The deck hatch of an underwater crawler needs a seal between its flat cover, 480 × 770 mm, and a deck with a 390 × 675 mm opening whose corners have a 25 mm radius. Twenty M8 screws pass through the cover. From the hatch's centre they stand on a rectangle at x ±217.5 and y ±360, six along each side, at 87 and 144 mm pitch. The hull floods, so pressure is equal on both sides; the seal only has to stop silt that settles on the deck from washing in. Traces of hydraulic oil, air from −20 to 60 °C and repeated opening must not harm it. Production is 60 a year.

With no pressure to hold, a flat gasket does the job, and a groove with a moulded ring would be wasted work. Nitrile rubber stands the oil.

The sheet is 3 mm thick and is squeezed to 2.5. That 17% takes up the waviness of a painted, welded deck, but rubber yields so far only if it has room to bulge. Gripped across the full 45 mm of the faces, even soft nitrile of 40 Shore A needs some 15 MPa, which is 80 kN a screw, and an M8 gives about 15. So the gasket is a band 10 mm wide round the opening, of that soft rubber, and takes about 1.3 kN a screw.

The rest of each screw's pull goes into a steel spacer, 2.5 mm thick and 16 across with a 9 mm hole, which sets the squeeze. I ask the cover's designer for these twenty, welded to its underside so that none is lost on the bank.

The band measures 410 × 695 mm outside and ends 4.5 mm short of the spacers, which leaves it room to bulge. The screws stand outside it, where the clamped spacers close their holes to silt. As no screw holds the band, it is glued to the cover, and so does not tear or slip when the cover is lifted. To place it, lay it on the deck flush with the opening, put the glue on its top and screw the cover down until it has set. The inner corners repeat the opening's 25 mm radius.

I cut it in one piece. Joined strips would save sheet, but every joint is a place for silt to enter and for the gasket to come apart on the bank.

The part in build123d (millimetres):

```python
"""Cover gasket. Keeps out the silt that settles on the deck."""

from build123d import *

HATCH = (390, 675)
HATCH_R = 25
GASKET_T = 3
BAND_W = 10  # narrow enough to bulge, and clear of the spacers round the screws

size = [side + 2 * BAND_W for side in HATCH]
thick = GASKET_T
opening = True

with BuildPart() as plate:
    with BuildSketch():
        RectangleRounded(*size, HATCH_R + BAND_W)
        if opening:
            RectangleRounded(*HATCH, HATCH_R, mode=Mode.SUBTRACT)
    extrude(amount=thick)

result = plate.part
```
